A robot's tool shaft slides up and down through two nuts. Something at each end of the shaft has to stop it mechanically if the control fails.

- The shaft is 20 mm across, hardened, with ball grooves along it. It can't be drilled, and the stop's height is set at assembly.
- The stop meets a nut end 32 mm across. At the lower end a urethane washer, 36 mm outside and 21 mm inside, is glued to it first.
- Axial load: 250 N from the drive plus 80 N of weight. Full speed is 1 m/s.
- The upper one, as the shaft is drawn, sits flush with its top. It dips into a plastic tower with a 42.5 mm bore.
- Users fix a hose guide to its face with two M3 screws, 30 mm apart across the shaft.
- Two per robot, so 6,000 a year, the same piece at both ends.

The shaft can't be drilled and the height must be adjustable, so the stop grips by friction. It is a ring turned from free-cutting steel, slit on one side and drawn together by one M4 screw.

The outside is 40 mm, enough to back the 36 mm washer and still 1.25 mm clear of the tower all round. The height is 12 mm, which leaves metal above and below the screw's 7.5 mm counterbore.

The screw lies 14 mm from the axis, between bore and rim. At about 3.5 kN of tension and a friction of 0.12, it holds roughly 2 × 3,500 × 0.12 = 840 N against 330 N. A blow at full speed is still to be tested. By sum the ring slips: at 1 m/s the 8 kg of shaft and load carry 4 J, and the turning nut, pulley and motor about as much again. The 840 − 330 = 510 N left over needs 8 J / 510 N = 16 mm to stop that, but flush with the shaft's top the upper ring would have only its own 12 mm before the shaft dropped out of it. So the shaft's designer is asked for 25 mm more at the top, 420 mm in all instead of 395, with the ring left at its height. After a slide of 16 mm the ring then still grips over its full height, with 25 − 16 = 9 mm of shaft above it. Until the shaft is drawn that long, the ring isn't to be made: a shaft of 395 mm can still drop out of it. A hose guide on the upper ring goes over the shaft with a 21 mm hole, which leaves 2.8 mm of metal beside each 3.4 mm screw hole.

The slit is 1.5 mm wide. Two M3 threads run right through, so the ring goes on either way up. The hose guide fits on the face away from the nut; the other meets the nut or carries the washer. Edges are chamfered 0.5 mm, and the ring is nickel plated against rust.

The part in build123d (millimetres):

```python
"""Stop collar."""

import math
from build123d import *

CLEAR = {3: 3.4, 4: 4.5, 5: 5.5, 6: 6.6, 8: 9}
COUNTERBORE = {3: 6.5, 4: 8, 5: 10}
LEAD_IN = 0.5


def both_sides(*spots):
    return [(x, side * y) for x, y in spots for side in (1, -1)]


SHAFT_D = 20
COLLAR_D = 40
COLLAR_H = 12
COLLAR_SCREW_X = 14
SLIT = 1.5
COLLAR_HOLES = both_sides((0, 15))
UP = (Align.CENTER, Align.CENTER, Align.MIN)
CUT = Mode.SUBTRACT


def rounded(corners):
    """A polygon through (x, y) or (x, y, radius)."""
    points, path = [Vector(*c[:2]) for c in corners], []
    for k, (corner, p) in enumerate(zip(corners, points)):
        a, b = (points[k - 1] - p).normalized(), (points[(k + 1) % len(points)] - p).normalized()
        radius, half = corner[2] if len(corner) > 2 else 0, math.radians(a.get_angle(b)) / 2
        path.append((p + a * radius / math.tan(half), p + (a + b).normalized() * radius * (1 / math.sin(half) - 1), p + b * radius / math.tan(half)) if radius else (p,))
    return closed(path)


def closed(path):
    """A face from corners (one point) and arcs (three points), joined by lines."""
    edges = []
    for here, after in zip(path, path[1:] + path[:1]):
        if len(here) == 3:
            edges.append(Edge.make_three_point_arc(*here))
        if (Vector(here[-1]) - Vector(after[0])).length > 1e-6:
            edges.append(Edge.make_line(here[-1], after[0]))
    face = Face(Wire(edges))
    return face if face.normal_at().Z > 0 else Face(Wire([e.reversed() for e in edges[::-1]]))


def turned(*profile, at=(0, 0), mode=Mode.ADD):
    """Revolves (radius, z) corners about an upright axis."""
    revolve(Pos(*at) * (Plane.XZ * rounded(profile)), Axis((*at, 0), (0, 0, 1)), mode=mode)


def block(x0, x1, y0, y1, z0, z1, mode=Mode.ADD):
    with Locations(((x0 + x1) / 2, (y0 + y1) / 2, (z0 + z1) / 2)):
        Box(abs(x1 - x0), abs(y1 - y0), abs(z1 - z0), mode=mode)


def pillars(spots, d, low, high, plane=Plane.XY, mode=Mode.ADD):
    with Locations(*[plane.location * Pos(x, y, min(low, high)) for x, y in spots]):
        Cylinder(d / 2, abs(high - low), align=UP, mode=mode)


def holes(spots, d, low, high, plane=Plane.XY):
    pillars(spots, d, low, high, plane, CUT)


COLLAR_SCREW_SEAT = 6

bore, rim, screw = SHAFT_D / 2, COLLAR_D / 2, [(COLLAR_SCREW_X, COLLAR_H / 2)]
with BuildPart() as collar:
    turned((bore, 0), (rim, 0), (rim, COLLAR_H), (bore, COLLAR_H))
    chamfer(collar.edges().filter_by(GeomType.CIRCLE), LEAD_IN)
    block(0, rim, -SLIT / 2, SLIT / 2, 0, COLLAR_H, CUT)
    holes(screw, COUNTERBORE[4] - 0.5, COLLAR_SCREW_SEAT, rim, Plane.XZ)
    holes(screw, CLEAR[4], 0, COLLAR_SCREW_SEAT, Plane.XZ)
    holes(screw, 4, -rim, 0, Plane.XZ)
    holes(COLLAR_HOLES, 3, 0, COLLAR_H)  # tapped, for a user's hose guide

result = collar.part
```
